- Carries a wire feeder and a solder reel beside a moving robot head. The left and right heads are built alike but carry feeder and reel on opposite sides, and one part should serve both.
- Datum: head's centre line x = 0, head's lower edge z = 0. Head plate and feeder have their rear faces in one plane.
- Head plate: M4 threads at x 42, z 154 and 204.
- Obstacles behind the head: a bracket up to z 139, a motor hood from z 222 up and out to x 55, a chain arm out to x 22.
- Feeder: M3 threads at x 93 and 108, z 135.5 and 206.5; its motor lead leaves at x 93, z 197.
- Reel spindle: M5 at x 116, z 280. Reel about 1.2 kg with spindle, hanging 40 in front.
- Also holds a socket bracket (M3 at x 83, z 162.5 and 173.5) and a lead clip (M3 at x 50, z 158).

With both rear faces in one plane, a flat plate behind them is enough. It is 5 mm 6061, laser-cut, tapped, tumbled and anodised. Every hole goes straight through, so the same piece turned over fits the other head.

The main strip runs from x 57 to 140 and up to z 292, which leaves 2 mm beside the motor hood. A tab reaches in to x 32 between z 144 and 214. That takes it over the bracket with 5 mm to spare, under the hood with 8, and short of the chain arm.

Reel and feeder hang outboard of the tab's screws: 12 N × 74 mm plus about 8 N × 51 mm makes 1,300 N mm. Across screws 50 mm apart that is 26 N each. At 5 mm the plate has enough depth for the M3 threads of socket and clip. A 10 mm hole takes a bush for the motor lead.

CAD program (FreeCAD, mm):

```python
"""Feeder plate."""

import math
import FreeCAD as App
import Part
from FreeCAD import Vector

BACK = Vector(0, 1, 0)
CLEARANCE = {3: 3.4, 4: 4.5, 5: 5.5, 8: 9}
GROMMET_HOLE = 10
FEEDER_X = 65
FEEDER_Z = 171
FEEDER_PLATE_X, FEEDER_PLATE_Z, FEEDER_PLATE_T, FEEDER_TAB = (57, 140), (107, 292), 5, (32, 144, 214)  # x from the head's centre line, z from its lower edge
FEEDER_TAB_SCREWS, FEEDER_SCREWS = [(42, z) for z in (154, 204)], [(x, z) for x in (28, 43) for z in (-35.5, 35.5)]
FEEDER_LEAD_HOLE = (FEEDER_X + 28, FEEDER_Z + 26)
FEEDER_PLATE_HOLE = (80, 214)
IRON_PLUG_AT = (96, 168)
IRON_CLIP = (50, 158)
SOCKET_SCREWS = [(v, 13) for v in (-5.5, 5.5)]
SPINDLE_AT = (116, 280)


def outline(corners, y):
    """A face at y through rounded corners (x, z, radius)."""
    spots, pieces = [Vector(x, y, z) for x, z, radius in corners], []
    for k, (p, corner) in enumerate(zip(spots, corners)):
        radius = corner[2]
        a, b = (spots[k - 1] - p).normalize(), (spots[(k + 1) % len(spots)] - p).normalize()
        half = a.getAngle(b) / 2
        pieces.append((p + a * (radius / math.tan(half)), p + (a + b).normalize() * (radius / math.sin(half) - radius), p + b * (radius / math.tan(half))))
    edges = []
    for a, b in zip(pieces, pieces[1:] + pieces[:1]):
        edges.append(Part.Arc(*a).toShape())
        edges.append(Part.LineSegment(a[-1], b[0]).toShape())
    return Part.Face(Part.Wire(edges))


def hole(spots, way, d, depth):
    """Holes from spots along way: d to depth."""
    return [Part.makeCylinder(d / 2, depth, p, way) for p in spots]


def cleared(spots, way, m, depth):
    """Clearance holes."""
    return hole(spots, way, CLEARANCE[m], depth)


def face(spots):
    return [Vector(x, -FEEDER_PLATE_T / 2, z) for x, z in spots]


(inner, outer), (low, high), (tab, tab_low, tab_high) = FEEDER_PLATE_X, FEEDER_PLATE_Z, FEEDER_TAB
corners = [
    (inner, low, 2),
    (outer - 12, low, 2),
    (outer - 12, tab_low - 12, 3),
    (outer, tab_low, 3),
    (outer, high, 2),
    (inner, high, 2),
    (inner, tab_high, 2),
    (tab, tab_high, 2),
    (tab, tab_low, 2),
    (inner, tab_low, 2),
]
plate = outline(corners, -FEEDER_PLATE_T / 2).extrude(BACK * FEEDER_PLATE_T)

holes = cleared(face(FEEDER_TAB_SCREWS), BACK, 4, FEEDER_PLATE_T)
holes += cleared(face((FEEDER_X + x, FEEDER_Z + z) for x, z in FEEDER_SCREWS), BACK, 3, FEEDER_PLATE_T)
holes += cleared(face([SPINDLE_AT]), BACK, 5, FEEDER_PLATE_T)
holes += hole(face([FEEDER_LEAD_HOLE]), BACK, GROMMET_HOLE, FEEDER_PLATE_T)
holes += hole(face([FEEDER_PLATE_HOLE]), BACK, 4, FEEDER_PLATE_T)
# M3 threads, at their full diameter
holes += hole(face([IRON_CLIP] + [(IRON_PLUG_AT[0] - u, IRON_PLUG_AT[1] + v) for v, u in SOCKET_SCREWS]), BACK, 3, FEEDER_PLATE_T)

result = plate.cut(holes)
Part.show(result)
```
